- Two cranks work the lock of a plate clamp: 6,000 a year.
- Datum: an 8.9 mm shaft; positions are for the jaw shut. Opening is 150 degrees clockwise.
- Fixing: a 2.5 mm spring pin, 16 mm long, through the shaft's cross hole, which lies 40 degrees up from the right when shut.
- Spring: its 4 mm anchor pin is at (−11.7, 8.6); its far end is at (8.8, −41.7). Locked, it pulls 54 to 131 N; on its way over centre, up to 145 N.
- Stop when shut: a 15.9 mm round bar at (−12.5, 26).
- Link to be pushed down, in the same plane: a flat from (4.9, −11.0) to (11.9, −7.3). Locked open, the flat must stand 22.9 mm from the shaft, facing it from 54 degrees below the right. A shoulder square to it, 13.1 mm from the shaft, ends the travel.
- Torque from a careless pull: 10.8 N·m.
- Thickness available: 6 mm.

The crank has to stop on the bar, pull the spring over centre and push the link, all in one plane. That makes it a flat plate, 5 mm thick, laser cut from 42CrMo4 and hardened and tempered for the rubbing edges.

The outline wraps four circles. An 8 mm radius surrounds the shaft. The lobe, of 11.5 mm radius on an 11.5 mm arm, rests on the bar when shut. Open, it holds the link 8 degrees past dead centre, against the shoulder. A boss of 5 mm radius carries the anchor pin, 42 degrees past the spring's dead centre when shut.

The fourth is a nose of 7 mm radius, 50 degrees ahead of the lobe. It meets the link's flat after 56 degrees of turn; the lobe alone would first touch beyond the flat's end.

A 2.5 mm hole, drilled in from the edge at mid thickness, takes the pin that fixes the crank to its shaft.

The model, in CadQuery:

```python
"""Crank."""

from math import acos, atan2, cos, degrees, radians, sin
import cadquery as cq

PLAY = 0.1
SHAFT = cq.Vector(40.5, 67)
SPACERS = [cq.Vector(side * 28, 93) for side in (-1, 1)]
SPACER_D = 16
SHAFT_D = 9
CRANK_T, CRANK_R, LOBE_L, LOBE_R, CROSS_ANGLE = 5, 8, 11.5, 11.5, 40
NOSE_L, NOSE_R, NOSE_ANGLE = 7, 7, 50  # runs ahead of the lobe and starts the link on the flat of its ramp, where it can't jam
ANCHOR_R, ANCHOR_ANGLE, ANCHOR_BOSS = 14.5, 56, 5
CROSS_PIN = (2.5, 16, 0.5)
ANCHOR_PIN = (4, 24, 0.8)


def polar(radius, angle):
    return cq.Vector(radius * cos(radians(angle)), radius * sin(radians(angle)))


def across(angle=0, z=0):
    """A workplane for a hole that runs in the crank's plane, so many degrees up from the right, at height z."""
    return cq.Workplane(cq.Plane(origin=(0, 0, z), xDir=(0, 0, -1), normal=polar(1, angle)))


STOP = SPACERS[1] - SHAFT  # when the lock is shut, the lobes rest on the right spacer
LOBE_SHUT = degrees(atan2(STOP.y, STOP.x) - acos((STOP.Length**2 + LOBE_L**2 - (LOBE_R + (SPACER_D - PLAY) / 2) ** 2) / (2 * STOP.Length * LOBE_L)))
ANCHOR = SHAFT + polar(ANCHOR_R, LOBE_SHUT + ANCHOR_ANGLE)


def crank_outline():
    return (
        cq.Sketch()
        .arc(cq.Vector(0, 0), CRANK_R, 0.0, 360.0)
        .arc(polar(NOSE_L, LOBE_SHUT - NOSE_ANGLE), NOSE_R, 0.0, 360.0)
        .arc(polar(LOBE_L, LOBE_SHUT), LOBE_R, 0.0, 360.0)
        .arc(ANCHOR - SHAFT, ANCHOR_BOSS, 0.0, 360.0)
        .hull()
    )


crank = (
    cq.Workplane("XY")
    .placeSketch(crank_outline())
    .extrude(CRANK_T)
    .faces(">Z")
    .workplane(origin=(0, 0, 0))
    .pushPoints([(0, 0)])
    .hole(SHAFT_D)
    .pushPoints([(ANCHOR - SHAFT).toTuple()[:2]])
    .hole(ANCHOR_PIN[0])
    .cut(across(CROSS_ANGLE, CRANK_T / 2).circle(CROSS_PIN[0] / 2).extrude(50, both=True))
)

result = crank
```
